Forty wheels a year are needed for the end-stop carriage of a sheet stacker. Each runs inside a channel laid on its side, with 200 mm between the flanges, on the lower flange, which is 10 mm thick; from the flange's tip inward, the first 70 mm are clear of the web. The wheel must also keep the carriage on its gauge at that tip. It turns on a fixed stud in one sealed ball bearing, 25 x 52 x 15 mm, entered from the carriage's side. The load is up to 1.5 kN at 207 mm/s. An inductive switch looks at the wheel's inner face, 63 mm above the axis, to find the end of travel. Scale dust lies on the track.

One bearing resists tilting poorly, so the load should pass through its middle. The tread is 43 wide and its rim runs 3 mm outside the flange's tip. Contact then centres 21 mm from the inner face, and the bearing's middle lies at 20.

A tread of 194 leaves 6 mm of headroom in the channel. The rim, 215 across, reaches 10.5 mm below the tread and so covers the whole flange tip.

The wheel is turned from C45 as a solid disc, which gives the switch a plain steel face. Pressure on the track is 0.418 x √(1,500 x 210,000 / (38 x 97)) = 122 MPa, low for this steel.

The outer ring turns with the wheel, so its seat is bored to 51.985 for a press fit. A 46 mm shoulder stops the ring, and a chamfer leads it in.

The model, in OpenSCAD:

```openscad
// Carriage wheel.

$fn = 256;

BALL_D = 52;
BALL_SHOULDER = 46;
BALL_SEAT = BALL_D - 0.015;  // M7, for an outer ring that turns
WHEEL_D = 194;
WHEEL_SEAT = 12.5;
WHEEL = [[WHEEL_D - 4, 0], [WHEEL_D, 2], [WHEEL_D, 43], [215, 43], [215, 51], [213, 52]];
WHEEL_BORE = [[BALL_SHOULDER, 0], [BALL_SHOULDER, WHEEL_SEAT], [BALL_SEAT, WHEEL_SEAT], [BALL_SEAT, 51], [BALL_D + 2, 52]];

// A round piece from its [diameter, z] steps.
module turned(outside, bore) {
    steps = concat(outside, [for (i = [len(bore) - 1 : -1 : 0]) bore[i]]);
    rotate_extrude()
        polygon([for (s = steps) [s[0] / 2, s[1]]]);
}

turned(WHEEL, WHEEL_BORE);
```
